Inside a thin steel gear cup, one piece has to spread the load of the screws that hold the cup to its output flange. Measure from the inner face of the cup's boss.
- The boss is 14 mm across and 0.7 mm thick. Beyond it a 0.18 mm diaphragm flexes at every turn.
- The flange's 4.985 mm pilot passes through the boss and stands 1.4 mm out of it.
- Six M2.5 × 6 cap screws, heads 4.5 mm across and 2.5 mm high, sit on a 10 mm circle at 40°, 96°, 152°, 208°, 264° and 320°.
- A 2 mm dowel, 5 mm out at 0°, stands 0.3 mm proud of the boss. It must never work loose into the gear.
- A hub turns 4.5 mm behind the boss face.
- Each screw clamps with about 2 kN. Quantity: 3,000 a year.

The diaphragm's edge matters most, since a sharp corner there would start a crack. The washer is 15 mm across with a 0.5 mm round toward the cup, so its flat ends at 14 mm, exactly with the boss, and the diaphragm flexes over the round.

At 1.4 mm thick it ends level with the pilot. With 2.5 mm heads it leaves 0.6 mm to the turning hub, and the screws still reach 3.9 mm into the flange. The dowel gets a blind pocket 0.6 mm deep: 0.3 mm of room over its end, and 0.8 mm of steel that shuts it in. The centre hole has 0.2 mm of play, because the washer only clamps and the pilot centres the cup.

C45 is ample for the screw load. It is turned from bar, drilled on a stub, parted off, tumbled and blackened.

The model, in CadQuery:

```python
"""Clamp washer. z = 0 is its face toward the hub; its top, at z = WASHER_T, lies against the inner face of the cup's boss."""

from math import cos, radians, sin
import cadquery as cq

DOWEL_D = 2
BOSS_D = 14
CUP_PILOT_D = 5
CUP_SCREWS, CUP_CIRCLE, CUP_SPACING, CUP_HOLE_D = 6, 10, 56, 2.7
WASHER_T, WASHER_ROUND, WASHER_PLAY, WASHER_POCKET = 1.4, 0.5, 0.2, 0.6
WASHER_D = BOSS_D + 2 * WASHER_ROUND


def polar(r, angle):
    return r * cos(radians(angle)), r * sin(radians(angle))


CUP_BOLTS = [polar(CUP_CIRCLE / 2, 180 + (k - (CUP_SCREWS - 1) / 2) * CUP_SPACING) for k in range(CUP_SCREWS)]
CUP_DOWEL = (CUP_CIRCLE / 2, 0)


washer = (
    cq.Workplane("XY")
    .circle(WASHER_D / 2)
    .extrude(WASHER_T)
    .faces(">Z")
    .edges()
    .fillet(WASHER_ROUND)  # the diaphragm flexes over this edge
    .faces(">Z")
    .workplane(origin=(0, 0, 0))
    .hole(CUP_PILOT_D + WASHER_PLAY)
    .pushPoints(CUP_BOLTS)
    .hole(CUP_HOLE_D)
    .pushPoints([CUP_DOWEL])
    .hole(DOWEL_D + WASHER_PLAY, WASHER_POCKET)  # blind, so that it shuts the dowel in
)

result = washer
```
